Driven by hammer blows of 100 kN, this blade parts steel wire rope of 38 mm between two dies. Distances are downward from the face of the plunger that carries it: above the face is a slot 4.7 mm wide and 23 mm deep with 0.5 mm root radii, crossed by an 8 mm pin 9 mm up; at the lower stop the face rests on the die tips, the round rope seats, 41.5 mm wide, bottom out at 42.75 mm, and the floor is at 70 mm; the channel between the dies is 4.8 mm thick and 49.2 mm wide. With the plunger raised 100 mm, rope up to 39.9 mm must pass between the blade and the die tips. It works outdoors, and 1,500 are needed a year.

The blade has to pass the seats yet leave room for rope when raised. At 82 mm long it reaches 59 mm below the plunger, which leaves 40.5 mm at full lift, when it hangs 0.5 mm low on its pin. Its edge ends 5.25 mm past the seats.

It is O1 plate, cut to outline, drilled, hardened to about 56 HRC and ground to 4.5 mm, for 0.15 mm of play a side in the channel. The edge is an arch of 26 mm radius, 11 mm high. It centres the rope, and its horns are 15.75 mm inside the dies before the edge bites a 38 mm rope, so the blade cannot bow sideways. Bevels of 35 degrees from each face meet at a 0.4 mm land, because a keen edge chips.

The back bears on the slot floor and is chamfered 0.5 mm to clear the roots. The hole is 9 mm, loose on its pin, so the pin takes none of the blow.

The part in CadQuery (millimetres):

```python
"""Blade."""

from math import radians, tan
import cadquery as cq

SLOT_DEPTH = 23
SLOT_R = 0.5  # the roots of the slot are round, so that quench and blows start no crack there
PIN_D = 8
PIN_Z = 9
BLADE_W, BLADE_H, BLADE_T = 48, 82, 4.5
BLADE_HOLE, BLADE_HOLE_Y = PIN_D + 1, BLADE_H - SLOT_DEPTH + PIN_Z  # loose on the pin, so that the floor of the slot takes the blow
ARCH_R, ARCH_H = 26, 11
BEVEL, LAND = 35, 0.4  # as blunt as a cold chisel, because a keen edge chips
HORN_H, HORN_TAPER = 10, 2


def slope(angle):
    return tan(radians(angle))


def blade_blank():
    """Outline of the blade, with the tips of its horns on y = 0."""
    w = BLADE_W / 2
    return (
        cq.Workplane("XY")
        .polyline([(HORN_TAPER - w, 0), (w - HORN_TAPER, 0), (w, HORN_H), (w, BLADE_H), (-w, BLADE_H), (-w, HORN_H)])
        .close()
    )


blade = (
    blade_blank()
    .extrude(BLADE_T / 2, both=True)
    .faces(">Y").edges("|X").chamfer(SLOT_R)  # the back clears the roots of the slot
    .faces(">Z").workplane(origin=(0, BLADE_HOLE_Y, 0))
    .hole(BLADE_HOLE)
)

# the arch is bevelled from both faces, down to a narrow land
flare_r = ARCH_R + BLADE_T / slope(BEVEL)
flare_z = LAND / 2 + BLADE_T
arch = (
    cq.Workplane("XZ", origin=(0, ARCH_H - ARCH_R, 0))
    .polyline([(0, -flare_z), (flare_r, -flare_z), (ARCH_R, -LAND / 2), (ARCH_R, LAND / 2), (flare_r, flare_z), (0, flare_z)])
    .close()
    .revolve(360, (0, 0, 0), (0, 1, 0))
)

result = blade.cut(arch)
```
